This is the fixed axle of a robot's hub motor wheel, held at one end only. From its inner end, a 25 mm bore in the carrier grips it from 2 to 42 mm, with a clamp plate below from 5 to 39 mm. A 25 mm shaft seal runs near 67 mm. Two 6004 bearings (20 mm bore) sit at 80 to 92 and 121 to 133 mm, and the stator's hub between them passes on 25 N m through a low key, 6 x 4 x 20 mm, at 98 to 118 mm. Three motor wires of 2.2 mm and a 4.5 mm encoder cable must get from the inner end to the windings beside the first bearing, and a 2 mm lamp lead to the outer end at 138 mm, where three M3 screws on a 13 mm circle hold a light housing. The tyre's middle is at 113 mm and carries 420 N, or 1,260 N in knocks. We need 200 a year.

Wires and load share one piece, so the axle is a thick tube. At the carrier's face the knock gives 1,260 N x 71 mm = 89 N m, or 62 MPa on 25 mm with a 12 mm bore. C45, turned from bar, carries that easily.

The bore runs 111 mm deep and goes on at 5 mm for the lamp lead. An 11 x 17 mm slot lets the other leads out just past the first bearing. This is the weak place: counted as a fully open tube, it sees about 145 MPa of shear at 25 N m, still below yield. Sharp edges on the slot, where the leads bend out, can wear through their insulation, so they are rounded to 0.5 mm, inside and out. The slot starts 1 mm past the bearing and ends 1 mm before the bore does, which leaves room for the rounding.

A flat 10 mm from the centre and 39 mm long takes the torque, and its end stops against the clamp. The journals are ground: 20.01 mm fixes the inner bearing, and 19.99 mm lets the outer one float as the wheel warms. A cone at the step leads the seal's lip on. A circlip groove and three M3 threads finish the outer end, and the steel is blackened.

The part in build123d (millimetres):

```python
"""Axle. z = 0 is its inner end, z runs outward and +x is up. CARRIER_X and the stations (_A) count from the robot's middle, 160 mm further in."""

import math
from build123d import *

PITCH = {3: 0.5, 4: 0.7, 5: 0.8, 6: 1.0, 8: 1.25}
RUN_OUT = 3  # pitches of drilled hole under a blind thread
LEAD_IN = 0.5
CARRIER_X = 182
CLAMP_SIZE = (34, 54, 10)
BEZEL_A = 298
AXLE_A, AXLE_D, AXLE_PLAY, AXLE_FLAT = 160, 25, 0.03, 10
AXLE_FLAT_L = CARRIER_X + CLAMP_SIZE[0] / 2 - AXLE_A  # the flat's end stops against the clamp
AXLE_SEAT, AXLE_SLIDE, AXLE_BORE, AXLE_BORE_L, AXLE_PASS = 20.01, 19.99, 12, 111, 5  # 20 k6 locates the inboard bearing; the outboard one floats on 20 g6
AXLE_L = BEZEL_A - AXLE_A
BEZEL_PCD = 13
BEZEL_THREAD = 7.5
BEARING_ID = 20
BEARING_W = 12
BEARING_A = (240, 281)
BEARING_FLOAT = 0.2  # on each side of the outboard inner ring
CLIP_A = BEARING_A[1] + BEARING_W + BEARING_FLOAT
CLIP_GROOVE = 19
CLIP_SLOT = 1.3
KEY_A = 268
KEY_W = 6
KEY_L = 20
KEY_DEPTH = 2.5
EXIT_A, EXIT_W, EXIT_L, EXIT_R = 261.5, 11, 17, 0.5  # the leads leave the axle here, over rounded edges
HUB_A = BEARING_A[0] + BEARING_W
DOWN = (Align.CENTER, Align.CENTER, Align.MAX)


def polar(radius, turns):
    return [(radius * math.cos(math.radians(a)), radius * math.sin(math.radians(a))) for a in turns]


def circle_of(pcd, count, start=0):
    return polar(pcd / 2, [start + 360 * k / count for k in range(count)])


def lifted(points, z):
    return [(x, y, z) for x, y in points]


def bore(d, depth):
    Cylinder(d / 2, depth, align=DOWN, mode=Mode.SUBTRACT)


def tapped(d, depth):
    bore(d, depth)
    bore(d - PITCH[d], depth + RUN_OUT * PITCH[d])


def ring(outside, inside, low, high, mode=Mode.ADD):
    with BuildSketch(Plane.XY.offset(low)) as annulus:
        Circle(outside / 2)
        Circle(inside / 2, mode=Mode.SUBTRACT)
    extrude(annulus.sketch, high - low, mode=mode)


def turned(*profiles):
    """Revolves about Z an outside profile of (diameter, z), less an inside one."""
    for profile, mode in zip(profiles, (Mode.ADD, Mode.SUBTRACT)):
        with BuildSketch(Plane.YZ) as half:  # keeps the surfaces' seams off the leads' slot
            Polygon((0, profile[0][1]), *[(d / 2, z) for d, z in profile], (0, profile[-1][1]), align=None)
        revolve(half.sketch, Axis.Z, mode=mode)


BEZEL_SCREWS = circle_of(BEZEL_PCD, 3, 60)
AXLE_FIT, AXLE_STEP, AXLE_SEAT_END = AXLE_D - AXLE_PLAY, BEARING_A[0] - AXLE_A, HUB_A - AXLE_A
AXLE_OUTSIDE = [(AXLE_FIT - 2, 0), (AXLE_FIT, 2), (AXLE_FIT, AXLE_STEP - 2), (AXLE_FIT - 1.5, AXLE_STEP),  # the seal's lip rides up this cone
                (AXLE_SEAT, AXLE_STEP), (AXLE_SEAT, AXLE_SEAT_END), (AXLE_SLIDE, AXLE_SEAT_END), (AXLE_SLIDE, AXLE_L - LEAD_IN), (AXLE_SLIDE - 2 * LEAD_IN, AXLE_L)]
AXLE_INSIDE = [(AXLE_BORE + 2, 0), (AXLE_BORE, 1), (AXLE_BORE, AXLE_BORE_L), (AXLE_PASS, AXLE_BORE_L + 1.3), (AXLE_PASS, AXLE_L - LEAD_IN), (AXLE_PASS + 2 * LEAD_IN, AXLE_L)]

with BuildPart() as axle:
    turned(AXLE_OUTSIDE, AXLE_INSIDE)
    ring(AXLE_D, CLIP_GROOVE, CLIP_A - AXLE_A, CLIP_A - AXLE_A + CLIP_SLOT, Mode.SUBTRACT)
    with Locations((-AXLE_FLAT, 0, 0)):  # the flat passes the motor's torque to the clamp
        Box(AXLE_D, AXLE_D, AXLE_FLAT_L, align=(Align.MAX, Align.CENTER, Align.MIN), mode=Mode.SUBTRACT)
    with BuildSketch(Plane.YZ.offset(KEY_DEPTH - BEARING_ID / 2)):
        with Locations((0, KEY_A - AXLE_A)):
            SlotOverall(KEY_L, KEY_W, rotation=90)
    extrude(amount=-KEY_W, mode=Mode.SUBTRACT)
    with BuildSketch(Plane.YZ):
        with Locations((0, EXIT_A - AXLE_A)):
            SlotOverall(EXIT_L, EXIT_W, rotation=90)
    extrude(amount=AXLE_D, mode=Mode.SUBTRACT)
    exit_edges = [e for e in axle.edges() if (e @ 0.5).X > 1 and abs((e @ 0.5).Z - EXIT_A + AXLE_A) < EXIT_L / 2 + EXIT_R]
    fillet([e for e in exit_edges if math.isclose((e @ 0).X, (e @ 1).X, abs_tol=0.01)], EXIT_R)  # round the slot, inside and out, but not across its wall
    with Locations(*lifted(BEZEL_SCREWS, AXLE_L)):
        tapped(3, BEZEL_THREAD)

result = axle.part
```
